An artificial leg is held on by suction. The wearer pulls a plug out of the socket's wall to let air in. This part lines the hole and holds the plug.

- Heights count outward from a flat pad, 38 mm across, on the acrylic socket. The hole is 28 mm, and the socket's inner face lies 6 mm below the pad.
- Nothing may stand in past the inner face, where the thigh rests.
- The plug has a 23.9 mm body with a silicone ring of 2.5 mm cord in a groove 20 mm across, 2.5 mm below the pad. From 1.5 mm up it widens to a 32 mm neck.
- Two sprung barbs on the neck reach 33.6 mm across, with square tops 4.2 mm up. The plug's knob begins 9 mm up.
- The thigh pushes the plug outward with up to 28 N.
- The joint to the socket is airtight and permanent, in soap, pool and sea water.
- 300 a year.

The seat has to be bonded to acrylic for good. PVC takes adhesive well, where acetal hardly does, and it doesn't mind soap or chlorine. It is turned from thick tube.

A spigot of 27.8 mm leaves 0.1 mm a side for the glue and ends level with the inner face. A 38 mm flange, 6.5 mm high, covers the pad and stays under the plug's knob.

The bore is 24 mm, which squeezes the silicone ring from 2.5 to 2 mm, a fifth. It opens to 26 mm through a 30 degree taper, so the ring isn't cut as it goes in. The plug's neck lands on a step 1.5 mm up.

Above the step a groove of 34 mm reaches to 4.4 mm, under a lip of 32.4 mm bore. The barbs catch 0.6 mm a side beneath that lip, with 0.2 mm of play in height. The lip is 2.1 mm thick, and its upper edge is bevelled to guide the plug in. The groove runs all round, so the plug can go in at any angle.

The part in CadQuery (millimetres):

```python
"""Valve seat."""

import math
import cadquery as cq

LEAD_IN = 0.5
SEAL_SLOPE = 30  # of the lead-in of each bore that takes an O-ring
BOND_GAP = 0.1
SEAT_FLANGE_D, SEAT_FLANGE_T, SEAT_HOLE_D = 38, 6.5, 28
INSERT_L = 6  # seat and insert end level with the inner wall
VALVE_BORE = 24
VALVE_MOUTH_D = 26
VALVE_STEP = 1.5
INSERT_NECK_D = 32
BARB_H = 0.8
BARB_TOP = 4.2
BARB_PLAY = 0.2


def tan(degrees):
    return math.tan(math.radians(degrees))


BARB_GROOVE_D = INSERT_NECK_D + 2 * (BARB_H + BARB_PLAY)


def valve_seat_outside():
    r = SEAT_HOLE_D / 2 - BOND_GAP
    return [(r - LEAD_IN, -INSERT_L), (r, LEAD_IN - INSERT_L), (r, 0), (SEAT_FLANGE_D / 2, 0),
            (SEAT_FLANGE_D / 2, SEAT_FLANGE_T - LEAD_IN), (SEAT_FLANGE_D / 2 - LEAD_IN, SEAT_FLANGE_T)]


def valve_seat_inside():
    """From the mouth in: the lip, the step, and the lead-in to the O-ring's bore."""
    lip, bore, mouth = INSERT_NECK_D / 2 + BARB_PLAY, VALVE_BORE / 2, VALVE_MOUTH_D / 2
    return [(lip + LEAD_IN, SEAT_FLANGE_T), (lip, SEAT_FLANGE_T - LEAD_IN), (lip, VALVE_STEP), (mouth, VALVE_STEP),
            (bore, VALVE_STEP - (mouth - bore) / tan(SEAL_SLOPE)), (bore, -INSERT_L)]


barb_groove = (
    cq.Workplane("XY", origin=(0, 0, VALVE_STEP))
    .circle(BARB_GROOVE_D / 2)
    .extrude(BARB_TOP + BARB_PLAY - VALVE_STEP)
)

result = (
    cq.Workplane("XZ")
    .polyline([*valve_seat_outside(), *valve_seat_inside()])
    .close()
    .revolve(360, (0, 0, 0), (0, 1, 0))
    .cut(barb_groove)
)
```
